Toy rules ask that a quadcopter's battery be reached only with a tool. This piece closes the battery's bay under the tail. Origin mid-body, x forward, z up, mm.

The belly ends at x = -15.3, with its floor's underside at z = 6.4. The battery, 20 wide, lies on z = 7.4 and sticks out to x = -20.5; it must not slide back more than about 0.5. Behind it a plug hangs down to z = 7.7, centred at x = -23.1, y = 3.5, with a grip 3.2 x 5.9, and its leads need a loop beside it. The bay's mouth in the tail's underside is 20.6 wide, open up to z = 14.7 and out through the tail's back. Two bosses for 1.4 mm screws end at z = 13.1, at (-17.6, ±13.1). Stay above z = 5 for landings. It must hold the 10.5 g battery in a 1 m drop. Yearly need: 200,000.

I make it a stepped cup in ABS, with 1.2 mm walls and a 1 mm floor level with the belly. All faces draw in one direction, so the mould needs no slides.

The front part is as wide inside as the battery's bay. At x = -21 it steps in to a narrower tail, and the two shoulders catch the battery's rear corners with 0.5 mm of play. No separate stop is needed. The tail is 14 mm wide inside, room for the plug with the leads looped beside it, and the floor passes 0.3 mm under the plug's grip.

Two 1 mm ears reach out to the bosses and take the screws. Behind the shoulders the rim rises 1.5 mm into the bay's mouth, with 0.1 mm on each side, so the cover finds its place before the screws go in.

The tail alone would not close the mouth. It is 16.4 mm wide outside, so behind the shoulders a hole about 2 mm wide and 3 mm long would stay open on each side, through which a pin could reach the electrics. A 1 mm web on each side of the tail closes it. The webs' tops lie at z = 14.6, 0.1 mm below the mouth's upper edge. They reach out to y = ±10.2, and back under the body's wall to about 0.5 mm short of its outline. The webs draw the same way as the ears.

The model, in CadQuery:

```python
"""Battery cover."""

import cadquery as cq

WALL = 1
BELLY_Z = 6.4
BELLY_BACK = -15.3
FLOOR_Z = BELLY_Z + WALL
BATTERY = (38, 20, 6.5)  # 652036 pouch, and 2 mm for its protection board
BAY_W, BAY_X = 20.6, (-21, 17.7)  # the battery bay's clear width, and its ends along x: the cover's shoulders and the bay's front wall
DECK_Z = FLOOR_Z + BATTERY[2] + 0.7
LID_X, LID_TAIL_W, LID_Z, LID_T = (-26.9, BELLY_BACK - 0.3), 16.4, 13.1, 1.2  # the battery cover
LID_SCREWS = [(-17.6, 13.1), (-17.6, -13.1)]
CLEAR_D = 1.6


def lid_room(depth, top):
    """The battery cover's stepped body up to top, or what lies deeper in it than depth; its front is open."""
    front, shoulder, back = LID_X[1] + 2 * bool(depth), BAY_X[0] - LID_T + depth, LID_X[0] + depth
    wide, narrow, floor = BAY_W / 2 + LID_T - depth, LID_TAIL_W / 2 - depth, BELLY_Z + depth * WALL / LID_T
    half = [(front, wide), (shoulder, wide), (shoulder, narrow), (back, narrow)]
    plan = cq.Sketch().polygon([*half, *((x, -y) for x, y in half[::-1]), half[0]])
    for (x, y), radius in zip(half[1:], (1.6 - depth, 0.4 + depth, 2.4 - depth)):
        for side in (1, -1):
            corner = cq.selectors.NearestToPointSelector((x, side * y, 0))
            plan = plan.reset().vertices(corner).fillet(radius)
    return cq.Workplane("XY", origin=(0, 0, floor)).placeSketch(plan.reset()).extrude(top - floor, taper=-0.6)


def make_battery_cover():
    """A cup under the tail. Its shoulders stop the battery, its tail houses plug and leads, and its raised rim enters the bay's mouth."""
    lid = lid_room(0, DECK_Z).faces("<Z").edges("not >X").fillet(0.3)
    lid = lid.cut(
        cq.Workplane("XY", origin=(BAY_X[0] - 0.1, 0, LID_Z)).box(10, 30, 3, centered=(False, True, False))
    )
    lid = lid.cut(
        cq.Workplane("XY", origin=(0, 0, LID_Z))
        .pushPoints([(0, BAY_W / 2 - 0.1 + 2), (0, -(BAY_W / 2 - 0.1 + 2))])
        .box(60, 4, 3, centered=(True, True, False))
    )
    ears = (
        cq.Workplane("XY", origin=(0, 0, LID_Z - WALL))
        .moveTo(LID_SCREWS[0][0], 0)
        .slot2D(2 * LID_SCREWS[0][1] + 3.4, 3.4, 90)
        .pushPoints(LID_SCREWS)
        .circle(CLEAR_D / 2)
        .extrude(WALL)
    )
    # webs that close the mouth on each side of the tail; they end under the body's wall
    half = [(BAY_X[0] - 0.5, BAY_W / 2 - 0.1), (BAY_X[0] - 2.3, BAY_W / 2 - 0.1), (LID_X[0] + 1, LID_TAIL_W / 2 - 0.6)]
    webs = (
        cq.Workplane("XY", origin=(0, 0, DECK_Z - WALL))
        .polyline([*half, *((x, -y) for x, y in half[::-1])])
        .close()
        .extrude(WALL)
    )
    return lid.union(ears).union(webs).cut(lid_room(LID_T, DECK_Z + 1))


result = make_battery_cover()
```
